- Passes the thrust of a coil spring to a snap ring on a sliding tube.
- Tube: 29.94 mm across, anodised aluminium; it must not be scratched.
- Snap ring: 33.6 mm outside, with a 3 mm gap in its round.
- Spring: 35 mm outside, 2.2 mm stainless wire, 37 to 76 N, compressed by up to 50 mm at every pick.
- A plastic key stands beside the spring, 18.3 mm from the tube's axis.
- Height is scarce: 2 mm at most.
- Some dust, no oil; 300 a year.

Without a seat, the wire's middle line, 32.8 mm across, would run only 0.4 mm inside the snap ring's rim and cross its gap. A plain flat washer gives the spring a closed face.

It is 36 mm outside, which carries the full width of the wire and clears the key by 0.3 mm. The bore is 30.24 mm: loose enough to slide along the tube, close enough to stay centred on the ring.

I cut it by laser from 1.5 mm stainless 304, the spring's own material, so it needs no plating that the coils could wear through. Tumbling takes off the burrs that would mark the tube.

The model, in CadQuery:

```python
"""Spring seat."""

import cadquery as cq

TUBE_GROUND = 29.94
STOP_RING_SEAT = 1.5
PRINTED_PLAY = 0.3  # across; the play that printed pieces get, used here for the cut seat on its tube
SPRING_D = 35  # 37 N fitted and 76 N pushed in, against up to 18 N from the vacuum in the hose and 19 N of friction in the bushes


seat = (
    cq.Workplane("XY")
    .circle((SPRING_D + 1) / 2)
    .circle((TUBE_GROUND + PRINTED_PLAY) / 2)
    .extrude(STOP_RING_SEAT)
)

result = seat
```
